- Needed: 300 a year, one in each camera gimbal.
- It carries the free end of the tilt axis; a motor drives the other end.
- Datum: x along the roll axis, y along the tilt axis, z square to both. The tilt axis lies at x = -29, z = 0 (mm).
- Yoke bar: 10 x 24 section, from x 57.5 to 67.5, z +-12. It ends at y = 92.5 with M3 threads at x 62.5, z +-7.
- Bearing: 686, 6 x 13 x 5, occupying y 102 to 107. A 6 mm shoulder screw turns in it.
- The turning cage bracket is 17 across up to y = 87.5, then 10 across up to y = 98.
- Load: 15 N at the bearing, square to the tilt axis.
- The bearing must line up with the motor's without adjustment.

Alignment matters more than strength here: 15 N on a 91 mm lever is only 1.4 N m. The arm is milled from 6061 flat bar.

Where it meets the yoke bar, a 1.5 mm rebate takes the bar's end. Its shoulder lies against the bar's inner face over the full 24 mm, so the arm is square before its two M3 screws are tight. The screws then only clamp. Along z the shoulder places nothing, and the 3.4 mm holes alone would let the arm sit up to 0.2 mm off either way on the M3 screws. So the rebate has a lip 1.5 mm high whose inner face is at z = -12, from x 62.5 to 67.5, with the arm 2 mm wider there to carry it; the bar's side is held against it while the screws are tightened. The 5 mm between shoulder and lip let the cutter out. The motor's arm, screwed to the bar's other end in the same way, can sit off by as much, so its designer is asked for the same lip, 1.5 mm high at z = -12, against the same side of the bar. Until that arm has it, the two bearings can still be 0.2 mm out of line.

The bearing is pressed into a 12.99 mm seat from outside, against a shoulder at y = 102. An 11.5 mm bore behind it clears the cage bracket's 10 mm boss. The head starts at y = 88, half a millimetre from the turning part.

Between head and bar the arm is 8 mm deep, but pocketed from the inner side to a 2 mm skin with 2 mm edges. The head is hollowed in the same way, so the outside stays closed.

The part in CadQuery (millimetres):

```python
"""Idle arm."""

import cadquery as cq

CLEAR = {2: 2.4, 2.5: 2.9, 3: 3.4, 4: 4.5}
LEAD = 0.3  # lead-in chamfer of seats and pin holes
SEAT_686 = 12.99
ROLL_X = 67.5
TILT_X = -29
BAR_T = 10
BAR_HALF = 12
IDLE_Y = 91
IDLE_T = 8
YOKE_SCREW = 7
REBATE = 1.5
LIP_X = 62.5  # from here to the arm's end the rebate has a lip, for the bar's side
LIP_T = 2
IDLE_SEAT = 98


def block(x0, z0, x1, z1, y0, y1):
    """A box between two corners in (x, z), from y0 to y1."""
    return cq.Workplane("XY", origin=(x0, y0, z0)).box(x1 - x0, y1 - y0, z1 - z0, centered=False)


def discs(d, y0, y1, *centres):
    """Cylinders along y, at centres in (x, z)."""
    return cq.Workplane("XZ", origin=(0, y0, 0)).pushPoints(centres).circle(d / 2).extrude(y0 - y1)


YOKE_SCREWS = [(ROLL_X - BAR_T / 2, z) for z in (-YOKE_SCREW, YOKE_SCREW)]

# wider at the lip
arm = (
    cq.Workplane("XZ", origin=(0, IDLE_Y, 0))
    .polyline([
        (TILT_X, -BAR_HALF),
        (LIP_X - LIP_T, -BAR_HALF),
        (LIP_X, -BAR_HALF - LIP_T),
        (ROLL_X, -BAR_HALF - LIP_T),
        (ROLL_X, BAR_HALF),
        (TILT_X, BAR_HALF),
    ])
    .close()
    .extrude(-IDLE_T)
    .edges(cq.selectors.NearestToPointSelector((LIP_X - LIP_T, IDLE_Y + IDLE_T / 2, -BAR_HALF)))
    .fillet(3.2)
)

arm = (
    arm
    .union(discs(26, IDLE_Y - 3, IDLE_SEAT + 6, (TILT_X, 0)))
    .union(block(TILT_X + 2, -19.5, TILT_X + 26, 13, IDLE_Y - 3, IDLE_SEAT + 6))
    .union(discs(18, IDLE_SEAT + 6, IDLE_SEAT + 9.5, (TILT_X, 0)))
)

arm = (
    arm
    .cut(block(TILT_X + 30, 2 - BAR_HALF, ROLL_X - BAR_T - 3, BAR_HALF - 2, IDLE_Y, IDLE_Y + IDLE_T - 2)
         .edges("|Y").fillet(3.2))
    .cut(block(TILT_X + 10, -17.5, TILT_X + 24, 11, IDLE_Y - 3, IDLE_SEAT + 4)
         .edges("|Y").fillet(3.2))
)

# its shoulder squares the arm to the bar, and its lip places the arm along z
arm = (
    arm
    .cut(block(ROLL_X - BAR_T, -BAR_HALF, ROLL_X, BAR_HALF, IDLE_Y, IDLE_Y + REBATE))
    .cut(block(ROLL_X - BAR_T, -BAR_HALF - LIP_T - 1, LIP_X, 0, IDLE_Y, IDLE_Y + REBATE))
)

# 686 bearing
arm = (
    arm
    .cut(discs(SEAT_686, IDLE_SEAT + 4, IDLE_SEAT + 9.5, (TILT_X, 0)))
    .faces(">Y").edges(cq.selectors.RadiusNthSelector(0)).chamfer(LEAD)
)

arm = (
    arm
    .cut(discs(11.5, IDLE_Y - 3, IDLE_Y + 17, (TILT_X, 0)))
    # two small holes in the head
    .cut(discs(1.8, IDLE_SEAT + 3, IDLE_SEAT + 6, *[(TILT_X + 7, z) for z in (-16.5, 10)]))
    .cut(discs(CLEAR[3], IDLE_Y, IDLE_Y + IDLE_T, *YOKE_SCREWS))
)

result = arm
```
